- Job: the free-running side of a yoke that lets a small arm's hand pitch; it also limits that pitch.
- Datum: pitch axis and the hand's centre line.
- Pivot: a fixed plastic journal, 9.75 mm across, from 18 to 22 mm off the centre line.
- Stops: the wrist has two faces 114° either side of straight forward, reachable 15.5 to 18 mm off the centre line and 13.4 to 16.1 mm from the axis. The hand must pitch 122° up and 82° down.
- Hand-roll servo: 20 mm wide, front face 55 mm forward, M2 side holes 36.5 and 47.5 mm forward. A lead socket in its side, 33 mm forward, stays reachable.
- Roll disc: underside 59.5 mm forward, two tapping screws at 15.5 mm radius. The flange of its bearing, 24.5 mm across and 0.8 mm thick, lies against the underside and centres the disc in the yoke.
- Two leads are tied here.
- Load: 48 N on the journal, dry.
- Quantity: 300 a year.

This cheek needs a bearing and a stop, but no drive. The arm is 3 mm thick with a 10 mm bore, so the journal has 0.25 mm of play. At 48 N over about 2.5 mm of bore the pressure is 2 MPa, low enough for PA12 on plastic without a bush.

The pitch range is uneven while the wrist's stops are even, so the lug is set off centre. It is 24° wide and leans 20° toward the underside: 20 + 12 + 82 = 114 going down, and 122 - 20 + 12 = 114 going up. It stands 3 mm inward from the arm.

Further forward the cheek cranks in to the servo's side and ends in a collar for the roll disc. A window clears the lead socket, and two bridges hold the ties.

It is sintered flat, with the bore upright so that it comes out round.

CAD program (build123d, mm):

```python
"""Idler cheek."""

import math
from collections import namedtuple
from build123d import *

J6_FACE = 55
J5_UP = 122
J5_DOWN = 82
LEAD_IN = 0.5
FIT, SERVO_FIT = 0.1, 0.2  # play on each side of a tube or pilot, and of a servo in its pocket
CLEAR = {2: 2.4, 3: 3.4, 4: 4.5}
HEAD_ROOM = {2: 4.4, 3: 6, 4: 8}
TAPPING_PILOT = 1.7
BRIDGE_L, BRIDGE_W, BRIDGE_H = 6, 4, 2.8  # bridge for a cable tie
Servo = namedtuple("Servo", "nose tail width depth side_x side_z face_x")
HAND_SERVO = Servo(9, 25, 20, 26, (2, 22), (-7.5, -18.5), ())
SOCKET_X, SOCKET_IN, NOTCH_W, NOTCH_H = 12, 4, 11, 6.5
EDGE = 0.3
JOURNAL_D = 10
PITCH_STOP, PITCH_HALF = (12.5, 17, 3), 12  # radii and height of the stop lug of J5, the pitch axis, and half its angle
YOKE_IN, YOKE_T, HAND_WALL, HEAD_SUNK = 18.5, 3, 3, 1.4
HAND_W = HAND_SERVO.width / 2 + HAND_WALL
YOKE_UNDER, YOKE_HEEL = 29.5, 26.5
YOKE_SIDE = [(-1.5, 46), (-1.5, J6_FACE), (YOKE_UNDER, J6_FACE), (YOKE_UNDER, YOKE_HEEL), (16, YOKE_HEEL)]
IDLER_ARM = [(8, 10), (8, -8), (-8, -8), (-8, 4), (-4, 23)]
HAND_FLANGE = (24.5, 0.8)
HAND_BEARING_Z = 3.7
ROLL_DISC_Z = J6_FACE + HAND_BEARING_Z + HAND_FLANGE[1]
DISC_SCREW_R = 15.5
DISC_SCREW_ANGLES = (55, 103)
COLLAR_R, COLLAR_RIM, COLLAR_START, COLLAR_ARC = 18.2, 6, 46, 74
Y = Vector(0, 1, 0)
Z = Vector(0, 0, 1)
BOTH = (1, -1)
ON, UNDER = (Align.CENTER, Align.CENTER, Align.MIN), (Align.CENTER, Align.CENTER, Align.MAX)
CUT = Mode.SUBTRACT


def facing(at, out, across=None):
    """A place on a face, with z pointing out of it."""
    return Plane(origin=at, x_dir=across, z_dir=out).location


def polar(radius, angle):
    return radius * math.cos(math.radians(angle)), radius * math.sin(math.radians(angle))


def above(points, z):
    return [Pos(x, y, z) for x, y in points]


def within(frame, places):
    return [frame * place for place in places]


def side_places(servo, y):
    """The M2 holes in both sides of a servo, seen on faces at +-y."""
    return [facing((x, s * y, z), s * Y) for s in BOTH for x in servo.side_x for z in servo.side_z]


def block(xs, ys, zs, mode=Mode.ADD):
    with Locations((sum(xs) / 2, sum(ys) / 2, sum(zs) / 2)):
        Box(abs(xs[1] - xs[0]), abs(ys[1] - ys[0]), abs(zs[1] - zs[0]), mode=mode)


def bore(places, d, depth, lead=0):
    with Locations(*places):
        Cylinder(d / 2, depth, align=UNDER, mode=CUT)
        if lead:
            Cone(d / 2, d / 2 + lead, lead, align=UNDER, mode=CUT)


def screw_seat(places, size, grip, headroom=0):
    """A clearance hole under a screw's head, and a counterbore over it."""
    bore(places, CLEAR[size], grip)
    if headroom:
        with Locations(*places):
            Cylinder(HEAD_ROOM[size] / 2, headroom, align=ON, mode=CUT)


def tie_bridge(place, stem=1, width=BRIDGE_W):
    """The lead lies along x on top of it, and the tie passes under it."""
    with Locations(place * Pos(0, 0, -stem)):
        Box(BRIDGE_L, width, BRIDGE_H + stem, align=ON)
    with Locations(place):
        Box(BRIDGE_L / 2, width, BRIDGE_H / 2, align=ON, mode=CUT)


def prism(plane, points, start, end, radius=0, mode=Mode.ADD):
    """An outline on a plane, drawn out between two distances from it."""
    with BuildSketch(plane.offset(start)) as outline:
        Polygon(*points, align=None)
        if radius:
            fillet(outline.vertices(), radius)
    extrude(outline.sketch, end - start, dir=plane.z_dir, mode=mode)


def turned(points, mode=Mode.ADD, middle=0, angle=360):
    """An outline of (radius, z) turned about z, all round or as a sector."""
    with BuildSketch(Plane.XZ.rotated((0, 0, middle - angle / 2))) as outline:
        Polygon(*points, align=None)
    revolve(outline.sketch, Axis.Z, angle, mode=mode)


J6_IN_YOKE = Pos(0, 0, J6_FACE)
HAND_SCREWS = side_places(HAND_SERVO, HAND_W - HEAD_SUNK)
DISC_SCREWS = [polar(DISC_SCREW_R, s * angle) for s in BOTH for angle in DISC_SCREW_ANGLES]
ARM_BRIDGE = facing((0, YOKE_IN + YOKE_T, 17), Y, Z)
SOCKET_BRIDGE = facing((SOCKET_X, HAND_W + BRIDGE_L / 2, -16.5), -Z, Y)  # in the frame of a hand servo


def cheek_collar(side):
    """A cheek flares out behind the roll disc; the flange of the J6 bearing is its pilot."""
    inner, seat, rim = HAND_SERVO.width / 2, HAND_FLANGE[0] / 2 + FIT, ROLL_DISC_Z - COLLAR_RIM
    with BuildPart() as collar:
        turned([(inner, COLLAR_START), (HAND_W - FIT, COLLAR_START), (COLLAR_R, rim), (COLLAR_R, ROLL_DISC_Z), (seat + EDGE, ROLL_DISC_Z), (seat, ROLL_DISC_Z - EDGE),
                (seat, J6_FACE + SERVO_FIT), (inner, J6_FACE + SERVO_FIT)], middle=side * sum(DISC_SCREW_ANGLES) / 2, angle=COLLAR_ARC)
        block((-COLLAR_R, COLLAR_R), (-inner, inner), (COLLAR_START, J6_FACE + SERVO_FIT), CUT)
    return collar.part


def yoke_cheek(side, arm):
    """What both cheeks share: an arm at J5, cranked in to the side of the J6 servo, and half a floor under it."""
    outer, inner = YOKE_IN + YOKE_T, HAND_SERVO.width / 2
    nose = arm[1][1]
    plan = [(YOKE_IN, nose), (outer, nose), (outer, YOKE_HEEL - 1), (HAND_W, 35.5), (HAND_W, J6_FACE), (inner, J6_FACE), (inner, 28), (YOKE_IN, 23.5)]
    with BuildPart() as cheek:
        prism(Plane.YZ, [(side * y, z) for y, z in plan], -YOKE_UNDER, YOKE_UNDER)
        prism(Plane.XY, [(11, side * outer), (22, side * HAND_W), (YOKE_UNDER, side * HAND_W), (YOKE_UNDER, side * outer)], nose, J6_FACE, mode=CUT)
        block((HAND_SERVO.tail + FIT, YOKE_UNDER), (side * FIT, side * inner), (J6_FACE - HAND_SERVO.depth, J6_FACE))
        with BuildSketch(Plane.XZ) as outline:
            Polygon(*YOKE_SIDE, *arm, align=None)
            throat, *corners = outline.vertices().filter_by_position(Axis.Y, 0, J6_FACE).sort_by_distance(arm[0])
            fillet(corners, 2.5)
            fillet(outline.vertices().sort_by_distance(throat)[0], 25)
            fillet(outline.vertices().group_by(Axis.Y)[0], 7)
        extrude(amount=outer, both=True, mode=Mode.INTERSECT)
        add(cheek_collar(side))
        bore(above(DISC_SCREWS, ROLL_DISC_Z), TAPPING_PILOT, COLLAR_RIM, EDGE)
        screw_seat(within(J6_IN_YOKE, HAND_SCREWS), 2, HAND_WALL, 2 * HAND_WALL)
    return cheek.part


with BuildPart() as cheek:
    add(yoke_cheek(1, IDLER_ARM))
    bore([facing((0, YOKE_IN, 0), -Y)], JOURNAL_D, YOKE_T, LEAD_IN)
    with Locations((SOCKET_X, HAND_W, J6_FACE - HAND_SERVO.depth + SOCKET_IN)):
        Box(NOTCH_W, 2 * HAND_W, NOTCH_H - 1, mode=CUT)  # window of the far socket
    lug = [polar(r, 90 - (J5_UP - J5_DOWN) / 2 + s * PITCH_HALF) for s in BOTH for r in PITCH_STOP[:2][::-s]]
    prism(Plane.XZ, lug, -YOKE_IN, PITCH_STOP[2] - YOKE_IN)  # stop lug of J5
    tie_bridge(J6_IN_YOKE * SOCKET_BRIDGE, 2)
    tie_bridge(ARM_BRIDGE)

result = cheek.part
```
